In a small gas pressure regulator, a metal poppet closes upward against this part and meters gas through it.

- It sits in a steel recess 6.5 mm wide and 2.0 mm deep. A 5.2 mm pocket opens below it.
- It is held by the steel rim, which is punched inward over its top edge. The folded metal fills a triangle from 6.5 to 5.9 mm in diameter, 0.5 mm deep.
- The poppet has a shallow cone and a 0.8 mm stem that passes up through this part.
- Supply pressure may change delivery pressure by at most 2% of its own change. The diaphragm that balances it has about 128 mm² of effective area.
- The poppet spring and 10 bar of gas push the part upward with about 52 N: 19 N from the spring, and 33 N from gas that gets under the part as far out as the 6.5 mm wall of the recess.
- It must seal clean O2 and CF4 without lubricant, and no gas may creep round its outside.
- 1,500 are needed a year.

The 2% limit sets the hole. Supply pressure acts on the orifice area, so that area must stay under 2% of 128 mm², or 2.56 mm². A 1.5 mm orifice has 1.77 mm², which gives 1.4%. It still leaves 1.26 mm² around the poppet's stem for gas.

The material has to yield slightly under a light poppet and stand up to oxygen and fluorinated gas. PCTFE does both and is stiff enough to keep its edge. The orifice edge is left sharp, so the cone seals on a narrow line.

The outside is 6.56 mm, a 0.06 mm press fit in the recess that closes the path round it. A 0.3 mm lead at the bottom starts it straight. The top edge is cut back from 6.56 to 5.9 mm over the last 0.5 mm, which makes the shoulder that the folded steel holds down. It is 2.0 mm thick, flush with the recess, and turned from rod.

The part in OpenSCAD (millimetres):

```openscad
// Regulator seat.

$fn = 96;

LEDGE = -9;
FLOOR = -10.5;
SEAT_D = 6.5;
SEAT_H = 3.5;
TIGHT = 0.06;
LIP_D = 5.9;
LIP_H = 0.5;
ORIFICE = 1.5;

// Turned piece, from the (diameter, z) points of its half section.
module turned(points) {
    rotate_extrude()
        polygon([for (p = points) [p[0] / 2, p[1]]]);
}

module seat(bore) {
    top = SEAT_H + FLOOR - LEDGE;
    turned([
        [bore, 0],
        [SEAT_D - 0.3, 0],
        [SEAT_D + TIGHT, 0.3],
        [SEAT_D + TIGHT, top - LIP_H],
        [LIP_D, top],
        [bore, top]
    ]);
}

seat(ORIFICE);
```
